A small gearmotor turns a lead screw beside it in a robot finger. The screw carries a stainless spur gear of 24 teeth, module 0.4, 2 mm wide, with 0.2 mm of end float, and the motor shaft lies 9.6 mm away. That shaft is 1.975 mm across with a flat 0.69 mm from its axis, and delivers up to 56 N mm. Design the gear for the shaft. The gearhead must not be pushed on while it is fitted, and the chamber round it is 10.8 mm across. Six a hand, 240 a year, greased.

At 9.6 mm between centres a module of 0.4 gives 48 teeth in all. The mate has 24, so this gear has 24 as well, and its 10.4 mm tip circle clears the chamber by 0.2 mm all round.

Fitting decides the bore. A press fit would send its force through the gearhead, so the bore is 2 mm with a flat, slides on freely and is bonded. The flat carries the torque, and the bond only keeps the gear in place.

It is 2.4 mm wide, so the 2 mm mate stays fully in mesh through its float. Tooth force is 56 / 4.8 = 12 N, about 43 MPa at the root, which brass stands well. Brass also runs kindly against stainless steel and cuts fast. The blank is hobbed, its bore broached, and tumbling takes off the burrs. Teeth are thinned by 0.05 mm for backlash.

The model, in build123d:

```python
"""Pinion. It slides on the motor's shaft up to the end of the flat, so no press force goes through the gearhead."""

import math
from build123d import *

MODULE = 0.4
TEETH = 24
BACKLASH = 0.05
CENTRES = MODULE * TEETH
PINION_WIDTH = 2.4
MOTOR_SHAFT = 2
SHAFT_FLAT = 0.7


def belt(circles):
    """The outline that runs anticlockwise round circles (u, v, radius)."""
    ways = [math.atan2(b[1] - a[1], b[0] - a[0]) - math.asin((b[2] - a[2]) / math.dist(a[:2], b[:2])) for a, b in zip(circles, circles[1:] + circles[:1])]
    arcs = []
    for (u, v, r), before, after in zip(circles, ways[-1:] + ways, ways):
        sweep = (after - before) % math.tau if r >= 0 else -((before - after) % math.tau)
        arcs.append([(u + r * math.sin(before + sweep * k / 2), v - r * math.cos(before + sweep * k / 2)) for k in range(3)])
    with BuildSketch() as sketch:
        with BuildLine():
            for arc, following in zip(arcs, arcs[1:] + arcs[:1]):
                if math.dist(arc[0], arc[1]) > 1e-6:
                    ThreePointArc(*arc)
                Line(arc[2], following[0])
        make_face()
    return sketch.sketch


def oblong(u0, u1, v0, v1, r=0):
    return belt([(u0 + r, v0 + r, r), (u1 - r, v0 + r, r), (u1 - r, v1 - r, r), (u0 + r, v1 - r, r)])


def spur_gear():
    """Involute teeth of 20 degrees, one of them on +x."""
    pitch = CENTRES / 2
    base, tip, root = pitch * math.cos(math.radians(20)), pitch + MODULE, pitch - 1.25 * MODULE
    involute = lambda r: math.tan(a := math.acos(min(base / r, 1))) - a
    half = lambda r: (math.pi * MODULE / 2 - BACKLASH) / (2 * pitch) + involute(pitch) - involute(r)
    with BuildSketch() as sketch:
        with BuildLine():
            for k in range(TEETH):
                on = lambda r, side, tooth=k: (r * math.cos(a := tooth * math.tau / TEETH + side * half(r)), r * math.sin(a))
                ThreePointArc(on(root, -1), on(pitch, -1), on(tip, -1))
                Line(on(tip, -1), on(tip, 1))
                ThreePointArc(on(tip, 1), on(pitch, 1), on(root, 1))
                Line(on(root, 1), on(root, -1, k + 1))
        make_face()
    return sketch.sketch


def flatted(d, flat):
    with BuildSketch() as sketch:
        Circle(d / 2)
        add(oblong(flat, d, -d, d), mode=Mode.SUBTRACT)
    return sketch.sketch


with BuildPart() as part:
    extrude(spur_gear(), amount=PINION_WIDTH)
    extrude(flatted(MOTOR_SHAFT, SHAFT_FLAT), amount=PINION_WIDTH, mode=Mode.SUBTRACT)

result = part.part
```
